Two carriages in our strip cleaner slide 78 mm toward the chamber to hand strips over. Design the base plate that each is built on. Measure from its middle, with x in the direction of the advance and heights above the deck. Under it are two guide blocks at y = ±200 mm, their tops at 30 mm, each with four M5 threads 6 mm deep at ±18 mm in x and ±16 mm in y about its middle. Also under it, at 30 mm, is the lug that an air cylinder pushes with 100 N; it reaches from x = 68 to 80 mm and has M4 threads at x = 74, y = ±11 mm. Two side plates, 10 mm thick, stand on it at 42 mm, centred on y = ±295 mm, with M4 threads at x = ±55 mm. Together they bring up to 10 kg. A fixed stop bracket, 32 mm high, begins at x = 166 mm. Dry indoor air, 80 plates a year.

Everything that moves meets at this plate, between block tops at 30 mm and side plates at 42 mm, so it is 12 mm thick. I mill it from 6061 plate and anodise it.

It measures 160 x 600 mm. The front edge is flush with the lug at x = 80 mm. Fully advanced it stands at 158 mm, 8 mm short of the stop bracket, which is higher than the plate's underside.

Two windows of 100 x 120 mm take out 0.8 kg that the cylinder would otherwise have to move. Beside them two strips 30 mm wide remain. Each side plate brings up to 50 N, 95 mm outside its guide block, which stresses these strips with 50 x 95 / (60 x 12² / 6) = 3.3 MPa.

The block screws are counterbored 5.5 mm deep. That leaves 6.5 mm under the head, so an M5 x 12 screw reaches 5.5 mm into the 6 mm threads. The lug is screwed from above too, and the side plates from below through 4.5 mm holes.

The model, in build123d:

```python
"""Carrier plate. Here z = 0 is its underside, 30 mm above the deck."""

from itertools import product as every
from build123d import *

X, Y, Z, ORIGIN = Vector(1, 0, 0), Vector(0, 1, 0), Vector(0, 0, 1), (0, 0, 0)
CUT = Mode.SUBTRACT


def pair(half, about=0):
    """The two values that lie half to either side of about."""
    return (about - half, about + half)


def grid(xs, ys, zs):
    """Every point with one of these x, y and z."""
    return list(every(*(v if isinstance(v, (tuple, list)) else (v,) for v in (xs, ys, zs))))


CLEARANCE = {3: 3.4, 4: 4.5, 5: 5.5, 6: 6.6, 8: 9, 10: 11}
COUNTERBORE = {3: 6.5, 4: 8, 5: 10, 6: 11, 8: 15, 10: 18}
HEAD_SUNK = 0.5  # a cap screw's head below the face
BLOCK_HOLES = (18, 16)
CARRIER_PLATE = (80, 300, 12)
CARRIER_RAIL_Y = 200
SIDE_T = 10
SIDE_SCREW_X = 55
SIDE_Y = CARRIER_PLATE[1] - SIDE_T
LUG_X = 74
LUG_SCREW_Y = 11


def facing(at=ORIGIN, z=Z, x=None):
    """The place at a point, with its z axis and, if it matters, its x axis."""
    return Plane(at, x_dir=x or (Y if abs(z.X) > 0.9 else X), z_dir=z).location


def plate(xs, ys, zs, r=0, mode=Mode.ADD):
    """A rectangle between these limits, with corners of radius r, extruded along z."""
    with BuildSketch(Plane.XY.offset(min(zs))) as outline:
        with Locations((sum(xs) / 2, sum(ys) / 2)):
            Rectangle(abs(xs[1] - xs[0]), abs(ys[1] - ys[0]))
        if r:
            fillet(outline.vertices(), r)
    extrude(outline.sketch, abs(zs[1] - zs[0]), dir=Z, mode=mode)


def rod(d, length, starts=(ORIGIN,), way=Z, mode=Mode.ADD):
    with Locations(*[facing(start, way) for start in starts]):
        Cylinder(d / 2, length, align=(Align.CENTER, Align.CENTER, Align.MIN), mode=mode)


def drill(d, depth, mouths=(ORIGIN,), way=-Z):
    rod(d, depth, mouths, way, CUT)


def clear(m, depth, mouths, way=-Z):
    """Clearance holes for screws of thread m."""
    drill(CLEARANCE[m], depth, mouths, way)


def counterbore(m, depth, mouths, way=-Z):
    clear(m, depth, mouths, way)
    drill(COUNTERBORE[m], m + HEAD_SUNK, mouths, way)


def block_holes(z, x=0, y=0):
    return grid(pair(BLOCK_HOLES[0], x), pair(BLOCK_HOLES[1], y), z)


x, y, t = CARRIER_PLATE
with BuildPart() as carrier:
    plate(pair(x), pair(y), (0, t))
    for middle in pair(100):
        plate(pair(50), pair(60, middle), (0, t), 12, CUT)
    counterbore(5, t, block_holes(t, y=-CARRIER_RAIL_Y) + block_holes(t, y=CARRIER_RAIL_Y))
    counterbore(4, t, grid(LUG_X, pair(LUG_SCREW_Y), t))
    clear(4, t, grid(pair(SIDE_SCREW_X), pair(SIDE_Y + SIDE_T / 2), t))

result = carrier.part
```
